This lid covers a service hatch on top of an electrical cabinet, and should stay open at any angle.

Datum: the middle of the hatch's front edge; y runs rearward.

- Hatch: 486 mm wide, 600 long. A foam strip lies round it, from 1 to 9 mm outside its edge.
- Two friction hinges of 6 N·m each, with their pin at y = −20. Each has two M4 screws at y = 12, at x = ±132 and ±168.
- Two quarter-turn latches with 22 mm bodies, at (±160, 577), 66 g each.
- Two stiffening ribs, 0.1 kg each, are welded underneath.
- The cabinet's rear wall is at y = 640; users lift the lid from there.
- An M5 earth stud at (220, 40).
- 150 a year.

The hinges can hold 12 N·m between them, so weight picks the material. A 3 mm sheet of 5052 aluminium comes to 2.5 kg, centred about 320 mm from the pin. That is 8 N·m, or 9.5 with ribs and latches. Even 1.5 mm steel would reach about 13 N·m, and the lid would sink.

It is a flat laser-cut blank, 506 x 620 mm, which laps the hatch by 10 mm on every side and so covers the foam. I leave the edges unbent; the ribs give the stiffness, and a flat sheet presses evenly on the seal.

At the rear a tab, 90 mm wide at its tip, runs 12 mm past the cabinet's wall, so fingers get under it without a handle. Four 5.4 mm holes take press-in M4 nuts for the hinge screws. Two of 22.4 mm pass the latches, and one of 5 mm takes the earth stud.

The model, in FreeCAD:

```python
"""Lid. Its y counts from the cabinet's front, so the hatch's front edge is at y = 345; its underside is z = 0."""

import FreeCAD as App
import Part
from FreeCAD import Vector

CLINCH = {4: (5.4, 7.9, 2), 5: (6.4, 8.7, 2), 6: (8.7, 11, 4)}  # shank, body, height
CAB_D = 985
HATCH, LID_LAP, LID_T, LID_HINGES_X = (-243, 243, 345, 945), 10, 3, (-150, 150)
LID_PIVOT = (325, 9)
LID_HINGE_PITCH = 36
LID_HINGE_BOLTS = (-19, 32)
LATCHES = [(-160, 922), (160, 922)]
LATCH_D = 22
LID_EARTH = (220, 385)


def plate_of(nodes, thickness):
    """A plate inside rounded corners (x, y, r), counter-clockwise."""
    points = [Vector(x, y, 0) for x, y, r in nodes]
    plate = Part.Face(Part.makePolygon(points + points[:1])).extrude(Vector(0, 0, thickness))
    for radius in sorted({r for x, y, r in nodes}):
        middles = [Vector(x, y, thickness / 2) for x, y, r in nodes if r == radius]
        corners = [e for e in plate.Edges if any(e.CenterOfMass.distanceToPoint(m) < 1e-3 for m in middles)]
        plate = plate.makeFillet(radius, corners)
    return plate


def disc(d, at=(0, 0)):
    return Part.makeCylinder(d / 2, LID_T + 2, Vector(at[0], at[1], -1))


def discs(d, spots):
    return [disc(d, at) for at in spots]


def lid_hinge_bolts(leaf):
    return [(x + k * LID_HINGE_PITCH / 2, LID_PIVOT[0] + LID_HINGE_BOLTS[leaf]) for x in LID_HINGES_X for k in (1, -1)]


x0, x1, y0, y1 = HATCH[0] - LID_LAP, HATCH[1] + LID_LAP, HATCH[2] - LID_LAP, HATCH[3] + LID_LAP
nodes = [(x0, y0, 6), (x1, y0, 6), (x1, y1, 6), (60, y1, 6), (45, CAB_D + 12, 8), (-45, CAB_D + 12, 8), (-60, y1, 6), (x0, y1, 6)]  # a finger tab at the rear

holes = [*discs(CLINCH[4][0], lid_hinge_bolts(1)), disc(5, LID_EARTH), *discs(LATCH_D + 0.4, LATCHES)]
result = plate_of(nodes, LID_T).cut(holes)
Part.show(result)
```
